We need a shaft that takes a robot's bend drive round a corner and out to a spur gear in the side of the wrist. The drive comes in on a mitre gear of module 3 with 20 teeth, at a right angle and 1:1. From the crossing point of the axes, the casting holds a 40 × 68 × 15 mm bearing at 38 to 53 mm, shimmed by 0.5 mm on its inner side, and its cover a 15 × 28 × 7 mm one at 113 to 120. The spur gear has a 15 mm bore and a 5 mm key, and lies at 99 to 113. A smaller gear of another drive turns on the mate's axis and reaches 21.5 mm towards this shaft. Everything goes in from outside, through the Ø68 bore. Torque peaks at 22 N·m, at some 1,700 rpm in grease; 500 a year.

Since the shaft enters through the bearing's bore, its mitre gear may be cut on the shaft itself: the tips measure 63.6 mm and pass the Ø68 seat. That leaves one keyed joint instead of two. The piece is turned from 16MnCr5, its teeth and keyseat are milled, and it is case-hardened and ground on the seats.

The gear's inner face lies 22.2 mm from the crossing point, only 0.7 mm from the neighbouring drive. A Ø40 pocket takes the face back to 25 mm and opens that gap to about 1.5 mm, at the pocket's rim. Behind the teeth a Ø46 shoulder ends at 37.5 mm, against the shim. After the Ø40 seat the shaft drops to Ø24, which is the shoulder for the spur gear at 99 mm. The last 21 mm are Ø15 for gear and outer bearing; 22 N·m makes 33 N/mm² there, before the keyseat.

CAD program (CadQuery, mm):

```python
"""Bend cross shaft."""

import math
import cadquery as cq

TIGHT = 0.01
SHIM = 0.5  # a pack of DIN 988 rings, picked at assembly
LEAD = 0.5  # lead-in chamfer


def polar(radius, angle):
    return radius * math.cos(math.radians(angle)), radius * math.sin(math.radians(angle))


CHEEK = 97  # how far out the gear room's floor lies
MODULE, COUNT, FACE = 3, 20, 9
MITRE_ADDENDUM, MITRE_DEDENDUM, MITRE_BACKLASH, PRESSURE_ANGLE = 0.85, 1.1, 0.05, 20  # each gear of a pair is thinned by the backlash
LARGE_SEAT = 38
KEY_WIDTH, KEY_LENGTH, KEY_SUNK = 5, 12, 3  # DIN 6885
BEND_GEAR_Y = CHEEK + 2


def half_gap(module, count, radius, backlash):
    """Half the angle between two involute teeth at a radius."""
    pitch, angle = module * count / 2, math.radians(PRESSURE_ANGLE)
    there = math.acos(min(1, pitch * math.cos(angle) / radius))
    return math.pi / 2 / count + backlash / 2 / pitch - (math.tan(angle) - angle) + (math.tan(there) - there)


def gap_wire(flank, z):
    """The gap between two teeth, about the x axis, from one flank."""
    other = [(x, -y) for x, y in flank]
    beyond = (flank[-1][0] + flank[-1][1] / 2, 0)
    return (
        cq.Workplane("XY", origin=(0, 0, z))
        .moveTo(*flank[0])
        .lineTo(*flank[1])
        .threePointArc(flank[2], flank[3])
        .lineTo(*beyond)
        .lineTo(*other[3])
        .threePointArc(other[2], other[1])
        .lineTo(*other[0])
        .close()
        .val()
    )


def flank_radii(module, count, dedendum, addendum):
    pitch = module * count / 2
    root, top = pitch - dedendum * module, pitch + addendum * module + 0.2
    start = max(pitch * math.cos(math.radians(PRESSURE_ANGLE)), root + 0.2 * module)
    return [root, start, start + 0.4 * (top - start), top]


def mitre_flank(module, teeth):
    """One flank of a mitre gear's gap where it crosses z = 1; it grows in proportion to z."""
    count, flank = teeth * math.sqrt(2), []
    for radius in flank_radii(module, count, MITRE_DEDENDUM, MITRE_ADDENDUM):
        r = radius / math.sqrt(2)
        flank.append(polar(r / (module * teeth - r), math.degrees(half_gap(module, count, radius, MITRE_BACKLASH)) * math.sqrt(2)))
    return flank


def mitre_gaps(module, teeth):
    levels = [f * module * teeth / 2 for f in (0.6, 1.15)]
    flank = mitre_flank(module, teeth)
    gap = cq.Solid.makeLoft([gap_wire([(x * z, y * z) for x, y in flank], z) for z in levels], True)
    return (
        cq.Workplane("XY")
        .polarArray(0, 180 / teeth, 360, teeth)
        .eachpoint(lambda loc: gap.moved(loc))
    )


# The mitre gear's cones meet at z = 0
r, rise = MODULE * COUNT / 2, MITRE_ADDENDUM * MODULE / math.sqrt(2)
toe = 1 - FACE / (r * math.sqrt(2))
LARGE_TOE = toe * (r - rise)
back = 35
collar, seat, shank, journal = 46 / 2, (40 + TIGHT) / 2, 24 / 2, (15 + TIGHT) / 2
collar_end, seat_end, end = LARGE_SEAT - SHIM, LARGE_SEAT + 16, BEND_GEAR_Y + 21

outline = [
    (0, LARGE_TOE),
    (toe * (r + rise), LARGE_TOE),
    (r + rise, r - rise),
    (2 * r - back, back),
    (collar, back),
    (collar, collar_end - LEAD),
    (collar - LEAD, collar_end),
    (seat, collar_end),
    (seat, seat_end - LEAD),
    (seat - LEAD, seat_end),
    (shank, seat_end),
    (shank, BEND_GEAR_Y - LEAD),
    (shank - LEAD, BEND_GEAR_Y),
    (journal, BEND_GEAR_Y),
    (journal, end - LEAD),
    (journal - LEAD, end),
    (0, end),
]

wheel = cq.Workplane("XZ").polyline(outline).close().revolve(360, (0, 0, 0), (0, 1, 0))
wheel = wheel.cut(mitre_gaps(MODULE, COUNT))

keyseat = (
    cq.Workplane("YZ", origin=(15 / 2 - KEY_SUNK, 0, BEND_GEAR_Y + 7))
    .slot2D(KEY_LENGTH, KEY_WIDTH, 90)
    .extrude(KEY_SUNK + 0.5)
)
pocket = cq.Workplane("XY", origin=(0, 0, LARGE_TOE)).circle(40 / 2).extrude(25 - LARGE_TOE)

result = wheel.cut(keyseat).cut(pocket)
```
